- Lines the left wheel arch of a robotic mower, so that thrown grass and mud stay out of the space under its shell. 60,000 a year.
- Datum: wheel axis, and x outward from the mower's centre plane.
- Wheel: 218 mm over its lugs, x 142 to 182, with a cover out to x 194. It needs 10 mm all round for mud.
- Shell: a round arch of 124 mm radius about the axis. Its rim lies at x 186 at the front, 161 above the axis and 129 at the rear; the liner's edge must hide behind it.
- Electronics box: top 109 mm above the axis, side wall at x 94, flange top 44.5 mm above the axis. Screw bosses 8.6 mm wide rise from the flange to 56.5 mm at x 108, 85 mm ahead of and 70 mm behind the axis. The top offers two blind holes for 2.9 mm screws at x 84, 42 mm ahead of and 30 mm behind the axis.
- Load: only flung debris and a hose. Sun reaches it little.

Nothing but mud pushes on this piece, so it can be thin and cheap: PP, 2.5 mm thick, injection moulded. PP is tough and wet clippings come off it easily.

It is a fender and a side plate in one. The fender starts at the arch's own 124 mm radius, 15 mm clear of the lugs, and widens outward by 1°. That taper lets the mould open along the axle without a slide, and helps mud slide out. The plate closes the inner side from x 109.5 to 112. Like the fender's feet, it runs down to 46 mm above the axis, 1.5 mm over the box's flange. Two of the box's screw bosses stand in its way, so it has a notch 12 mm wide, up to 58 mm, over each, which leaves less than 2 mm open round the boss. A plate with a straight edge at 58 mm would clear the bosses without notches, but it would leave a slot 13.5 mm high and about 220 mm long above the flange, and mud would get in under the shell there.

In plan the outer edge follows the arch's sweep 5 to 10 mm inside the rim, so no edge shows.

Two tabs, 16 mm wide and 3 mm thick, lie on the box's top. Their screw slots are open forks, which forgive differences between the two mouldings.

CAD program (CadQuery, mm):

```python
"""Left arch liner. z = 0 is the ground; the wheel's axis lies at y = 0, z = 109, and the mower's nose points to -y."""

from math import radians, tan
import cadquery as cq

DRAFT = 1.0
AXLE_Z = 109
ARCH_R = 124
LINER_X, LINER_WALL, LINER_Z, LINER_SCREWS = 109.5, 2.5, (155, 167), [(84, -42), (84, 30)]
LINER_EDGE = [(178.5, -130), (171, -86, 200), (156, 0, 300), (149, 37, 100), (126, 91, 80), (120.5, 107, 40), (119, 130)]  # in plan, inside the arch's rim
LID_Z = 218
BOSS_NOTCH, BOSSES_Y = 12, (-85, 70)  # the plate's notches over the lid's screw bosses, up to LINER_Z[1]


def drafted_bar(width, height, y, z, x0, x1, draft):
    """A rectangular bar along x, centred on (y, z); it narrows from x0 to x1."""
    change = 2 * (x1 - x0) * tan(radians(draft))
    return (
        cq.Workplane("YZ", origin=(x0, y, z))
        .rect(width, height)
        .workplane(offset=x1 - x0)
        .rect(width - change, height - change)
        .loft(ruled=True)
    )


def fender_cone(grow, x0=LINER_X - 1, x1=260):
    """The room of a wheel; it widens outward."""
    r0, r1 = (ARCH_R + grow + (x - LINER_X + 1) * tan(radians(DRAFT)) for x in (x0, x1))
    return (
        cq.Workplane("XY", origin=(0, 0, AXLE_Z))
        .polyline([(x0, 0), (x0, r0), (x1, r1), (x1, 0)])
        .close()
        .revolve(360, (0, 0), (1, 0))
    )


def liner_room():
    """Inside the arch's rim, and above the lid's flange."""
    plan = cq.Workplane("XY", origin=(0, 0, 100)).moveTo(LINER_X, -130).lineTo(*LINER_EDGE[0])
    for before, corner, after in zip(LINER_EDGE, LINER_EDGE[1:], LINER_EDGE[2:]):
        at = cq.Vector(corner[0], corner[1])
        come = (at - cq.Vector(before[0], before[1])).normalized()
        go = (cq.Vector(after[0], after[1]) - at).normalized()
        run = corner[2] * tan(come.getAngle(go) / 2)
        start, end = at - come * run, at + go * run
        plan = plan.lineTo(start.x, start.y).tangentArcPoint((end.x, end.y), relative=False)
    rim = plan.lineTo(*LINER_EDGE[-1]).lineTo(LINER_X, 130).close().extrude(160)
    return rim.intersect(drafted_bar(300, 120, 0, LINER_Z[0] + 60, LINER_X - 1, 200, DRAFT))


def make_left_liner():
    """The black lining of a wheel arch: a side plate, a fender, and two forked tabs that lie on the lid."""
    face = LINER_X + LINER_WALL
    notches = (
        cq.Workplane("XY", origin=(LINER_X - 1, 0, LINER_Z[0] - 1))
        .pushPoints([(0, y) for y in BOSSES_Y])
        .box(LINER_WALL + 2, BOSS_NOTCH, LINER_Z[1] - LINER_Z[0] + 1, centered=(False, True, False))
    )
    liner = fender_cone(LINER_WALL).intersect(liner_room()).cut(fender_cone(0, face)).cut(notches)

    for x, y in LINER_SCREWS:
        liner = liner.union(drafted_bar(16 - 2 * 0.12, 3 - 2 * 0.12, y, LID_Z + 1.5, x - 6, face - 1, -0.5))
    forks = (
        cq.Workplane("XY", origin=(0, 0, LID_Z - 1))
        .pushPoints([(x - 4.3, y) for x, y in LINER_SCREWS])
        .box(12, 3.3, 5, centered=(True, True, False))
        .edges("|Z")
        .fillet(1.6)
    )
    return liner.cut(forks)


result = make_left_liner()
```
